To keep a wheel's toothed belt tight, a free roller presses on its smooth back. The roller turns on a fixed steel pin 9.92 mm across, between the pin's foot and a plate 28.5 mm from it. The belt is 15 mm wide, its middle runs 10.25 mm from the foot, and it moves at 0.24 m/s. It presses with about 90 N in steady driving and 300 N for short moments. With the tightener drawn back, the nearest fixed piece lies 14.6 mm from the roller's axis. There is no lubrication, and the yearly need is twenty.

Slow running without grease suits plain acetal on steel, so the roller needs no ball bearings. In steady driving, 90 N over the belt's 15 mm width and the 10 mm bore is 0.6 MPa, at a sliding speed of about 0.12 m/s.

I turn it 20 mm across, which leaves 4.6 mm to the nearest piece when it is drawn back. The bore is reamed to 10 mm for 0.08 mm of play on the pin.

At 27.5 mm long, the roller fills its space apart from 1 mm of end play. Foot and plate therefore keep it in place without a clip, and the belt has spare width on both sides. The outside stays cylindrical, with small chamfers at the ends.

The part in build123d (millimetres):

```python
"""Jockey roller. Z is the pin's axis. z = 0 is the far side of the pin's foot; the face that the roller runs against, from which
the brief measures, is at z = 2."""

from functools import cache
from build123d import *

EDGE = 0.4
CENTRE_T = 12
MOTOR_PLATE_Y = 36.5
JOCKEY_D = 20
JOCKEY_PIN_D = 10
JOCKEY_FOOT_T = 2
JOCKEY_PLAY = 0.5


def contour(steps, start=0, edge=EDGE):
    """The outside (r, z) of a turned piece from its steps (diameter, length), chamfered at both ends."""
    points, z = [], start
    for d, length in steps:
        points += [(d / 2, z), (d / 2, z + length)]
        z += length
    first, last = steps[0][0] / 2, steps[-1][0] / 2
    return [(first - edge, start), (first, start + edge), *points[1:-1], (last, z - edge), (last - edge, z)]


def spin(outside, bore=0):
    """Revolves a contour about Z into the piece in hand; a bore gets a lead-in at both mouths."""
    low, high, r, lead = outside[0][1], outside[-1][1], bore / 2, 0.3
    inside = [(r + lead, high), (r, high - lead), (r, low + lead), (r + lead, low)] if bore else [(0, high), (0, low)]
    revolve(Face(Wire.make_polygon([(x, 0, z) for x, z in [*outside, *inside]])), Axis.Z)


BELT_ROOM = MOTOR_PLATE_Y - CENTRE_T / 2
JOCKEY_ROLLER = contour([(JOCKEY_D, BELT_ROOM - JOCKEY_FOOT_T - 2 * JOCKEY_PLAY)], JOCKEY_FOOT_T + JOCKEY_PLAY)


@cache
def make_jockey_roller():
    with BuildPart() as roller:
        spin(JOCKEY_ROLLER, JOCKEY_PIN_D)
    return roller.part


result = make_jockey_roller()
```
